Please design the tray on which a rolling control cabinet stands. Datum: top of the deck, middle of its front edge; y runs rearward.

- The cabinet is 328 mm wide, ends at y = 475 and puts about 60 kg on 20 mm flanges along both sides.
- Four M5 screws come down at x = ±153, y = 66 and 455, and reach 6.5 mm below the deck's top.
- Rivet heads, 8 mm wide and 1.3 high, stick out under the cabinet at x = ±153, y = 88, 240 and 376.
- Two cross channels, 330 long, 108 wide and 15 high, carry the deck from below, centred at y = 63 and 413. Hide them.
- Cooling air enters through 27 slots, 60 x 6, in the floor of the front channel and rises into six shafts, y = 47 to 101, each 28 wide, with right edges at x = -121.5, -70.7, -19.9, 30.9, 81.7 and 132.5. The first is free only from x = -142.

Stay within 10 mm of the cabinet's outline. 200 a year, for shop floors.

The tray must pass 60 kg from the cabinet's side flanges to two channels, let air through and hide what is below. A folded tray of 2 mm DC01 does this without tooling: laser cut, four bends, then powder coated once the channels are welded in.

The deck is 340 x 476 mm, which puts its skirts 6 mm outside the cabinet's sides, within the 10 mm allowed. Its skirts are 18 mm deep, because deck and channels together take 2 + 15 = 17 mm. They leave 336 mm inside, and 332 mm of flat deck between the bends' 2 mm inside radii, so the 330 mm channels seat with 1 mm to spare at each end. A 336 mm deck has only 328 mm of flat: the upper corners of the channels' ends foul its bends by 0.3 mm and keep the channels off the deck. The skirts also stiffen the edges near the loaded flanges, and run on below the bends to close the corners to 0.4 mm.

Two millimetres is too thin for an M5 thread, so four 6.4 mm holes take press-in nuts from below. They go in before the channels cover them. Six 9 mm holes clear the rivet heads, so that the cabinet sits flat. The air windows match the shafts, with the first cut short at x = -142.

The part in CadQuery (millimetres):

```python
"""Base tray. Origin: middle of the front edge of the deck."""

import cadquery as cq

WIDTH = 328
HALF = WIDTH / 2
PLATE = 2  # bent with an inside radius of its thickness
CORNER_GAP = 0.4  # between the walls of a folded tray
CLINCH_HOLE = {3: 4.2, 4: 5.4, 5: 6.4, 6: 8.7}
RIVET_ROOM = 9
BASE_W = 340  # the flat between the bends takes the 330 mm channels
BASE_D = 476
BASE_H = 18
FLANGE = 20
BOLT_X, STACK_BOLT_Y, PLATE_RIVET_Y = 153, (66, 455), (88, 240)
TIE_BAR_Y = 376
RIVET_Y = (*PLATE_RIVET_Y, TIE_BAR_Y)
SLOTS, SLOT_PITCH = 6, 50.8
SLOT_X = [(k - (SLOTS - 1) / 2) * SLOT_PITCH for k in range(SLOTS)]
CARD_X = 10.5
SINK_T = 5
FIN_H = 28
AIR_X, FIN_WINDOW_Y = (CARD_X - SINK_T - FIN_H, CARD_X - SINK_T), (47, 101)  # in line with the air shafts


def channel(width, length):
    """A bent U channel along y, with its back at z = 0 and its legs down."""
    base = cq.Workplane(origin=(0, 0, -BASE_H))
    outer = (
        base.box(width, length, BASE_H, centered=(True, True, False))
        .edges("|Y and >Z")
        .fillet(2 * PLATE)
    )
    inner = (
        base.box(width - 2 * PLATE, length, BASE_H - PLATE, centered=(True, True, False))
        .edges("|Y and >Z")
        .fillet(PLATE)
    )
    return outer.cut(inner)


def air_window(x, front, rear):
    """The opening under one air shaft, whose edges lie at AIR_X from x. The leftmost one stops short of the cabinet's side flange."""
    left, right = max(x + AIR_X[0], FLANGE + PLATE - HALF), x + AIR_X[1]
    return (
        cq.Workplane(origin=((left + right) / 2, (front + rear) / 2, -PLATE))
        .rect(right - left, rear - front)
        .extrude(PLATE)
        .edges("|Z")
        .fillet(2)
    )


corner = 2 * PLATE + 0.2
tray = (
    channel(BASE_W, BASE_D - 2 * corner)
    .union(channel(BASE_D, BASE_W - 2 * corner).rotate((0, 0, 0), (0, 0, 1), 90))
    .translate((0, BASE_D / 2, 0))
)

# The skirts run on below the bends and close the corners.
skirts = cq.Workplane(origin=(0, BASE_D / 2, -BASE_H))
tray = tray.union(
    skirts.rarray(1, BASE_D - PLATE, 1, 2).rect(BASE_W, PLATE).extrude(BASE_H - corner)
).union(
    skirts.rarray(BASE_W - PLATE, 1, 2, 1)
    .rect(PLATE, BASE_D - 2 * (PLATE + CORNER_GAP))
    .extrude(BASE_H - corner)
)

for x in SLOT_X:
    tray = tray.cut(air_window(x, *FIN_WINDOW_Y))

bolt_holes = (
    cq.Workplane()
    .pushPoints([(x, y) for x in (-BOLT_X, BOLT_X) for y in STACK_BOLT_Y])
    .circle(CLINCH_HOLE[5] / 2)
    .extrude(-PLATE)
)
rivet_holes = (
    cq.Workplane()
    .pushPoints([(x, y) for x in (-BOLT_X, BOLT_X) for y in RIVET_Y])
    .circle(RIVET_ROOM / 2)
    .extrude(-PLATE)
)
result = tray.cut(bolt_holes).cut(rivet_holes)
```
